The hollow shaft of a stepper motor carries a ball nut inside; a Ø8 screw slides through it, with a Ø9.6 washer on its rear end. Sizes run forward from the rear face of the main bearings.
- Main bearings: two, 25 mm bore, inner rings from 0 to 14, with a land of Ø28.9.
- A lock nut, M25 x 1, clamps them from 14 to 22. The shaft must be held while it is tightened.
- Ball nut: body Ø17.98, from -4 to 22, where its flange sits on the lock nut.
- Rear bearing: 12 mm bore, from -42 to -37.
- Rotor: two steel cores with an axial magnet between them, bore Ø14, from -35.5 to -18. The air gap is 0.1 mm.
- Load: 0.09 N m; 200 N of thrust, and 2 kN in an overrun.
- 2,000 a year.

A magnetic shaft would short the magnet from one core to the other, so this one is austenitic stainless, and 303 because it turns well. Journals, core seat and nut seat are ground in one holding, for the sake of the 0.1 mm gap.

The rear is the tight spot. A Ø10.2 bore lets the washer pass with 0.3 mm to spare all round and leaves 0.9 mm of wall under the rear bearing, which carries none of the screw's thrust.

The cores press onto Ø14.03 and stop against a neck of Ø17. The main bearings stop against a Ø28 shoulder, just inside their land. Two flats on it, 24 across, take the spanner.

The shaft ends at 21, 1 mm short of the ball nut's flange, so the flange sits on the lock nut alone. The thinnest section in the thrust's path is the thread relief, Ø23.5 round the Ø18 seat: 179 mm², or 11 MPa at 2 kN.

CAD program (FreeCAD, mm):

```python
"""Rotor shaft. z runs forward from the motor's rear face; the rear face of the main bearings lies at z = 48. The ball nut sits in the wide end; the screw passes through. Two flats hold it while the lock nut is tightened."""

import FreeCAD as App
import Part
from FreeCAD import Vector

cap_length = 12.5
sheet, stator_sheets = 0.5, 35
stack = sheet * stator_sheets  # stacked to this height within half a sheet: the count follows the strip's gauge
stator_x = cap_length
bracket_x = stator_x + stack
lead_in = 0.3
main_bore = 25
main_width = 7
rear_bore = 12
rear_width = 5
main_x, rear_bearing_x = 48, 6
main_journal, rear_journal = main_bore + 0.01, rear_bore + 0.01  # k6
boss_x = rear_bearing_x + rear_width
core_bore = 14
core_press = 0.03
core_seat_d = core_bore + core_press
shaft_x, shaft_bore, shaft_flats, shaft_flat_length = 5, 10.2, 24, 6
shaft_neck_d, shoulder_d, shoulder_x, shaft_end_x = 17, 28, 40, 69
thread_relief_d = 23.5
thread_relief = 2
relief_under = 0.5
thread_chamfer = 0.7
nut_seat_d, nut_seat_x = 18, 42.5
lock_nut_x = main_x + 2 * main_width
relief_x = lock_nut_x - relief_under
shaft_thread_x = relief_x + thread_relief


def turned(profile):
    """A body of revolution about z, from (diameter, z) corners."""
    points = [Vector(d / 2, 0, z) for d, z in profile]
    face = Part.Face(Part.makePolygon(points + points[:1]))
    return face.revolve(Vector(0, 0, 0), Vector(0, 0, 1), 360)


def spanner_flats(across, z, length):
    """What is cut away on both sides of x, from the height z."""
    return [Part.makeBox(across / 2, across, length, Vector(x, -across / 2, z)) for x in (-across, across / 2)]


c = lead_in
shaft = turned([(shaft_bore + 2 * c, shaft_x), (rear_journal - 2 * c, shaft_x), (rear_journal, shaft_x + c), (rear_journal, boss_x), (core_seat_d - c, boss_x), (core_seat_d, boss_x + c / 2),
                (core_seat_d, bracket_x), (shaft_neck_d, bracket_x), (shaft_neck_d, shoulder_x), (shoulder_d - 2 * c, shoulder_x), (shoulder_d, shoulder_x + c),
                (shoulder_d, main_x), (main_journal, main_x), (main_journal, relief_x), (thread_relief_d, relief_x),
                (thread_relief_d, shaft_thread_x), (main_bore, shaft_thread_x), (main_bore, shaft_end_x - thread_chamfer), (main_bore - 2 * thread_chamfer, shaft_end_x),
                (nut_seat_d + 2 * c, shaft_end_x), (nut_seat_d, shaft_end_x - c), (nut_seat_d, nut_seat_x),
                (shaft_bore, nut_seat_x), (shaft_bore, shaft_x + c)])
shaft = shaft.cut(spanner_flats(shaft_flats, shoulder_x, shaft_flat_length))

result = shaft
Part.show(result)
```
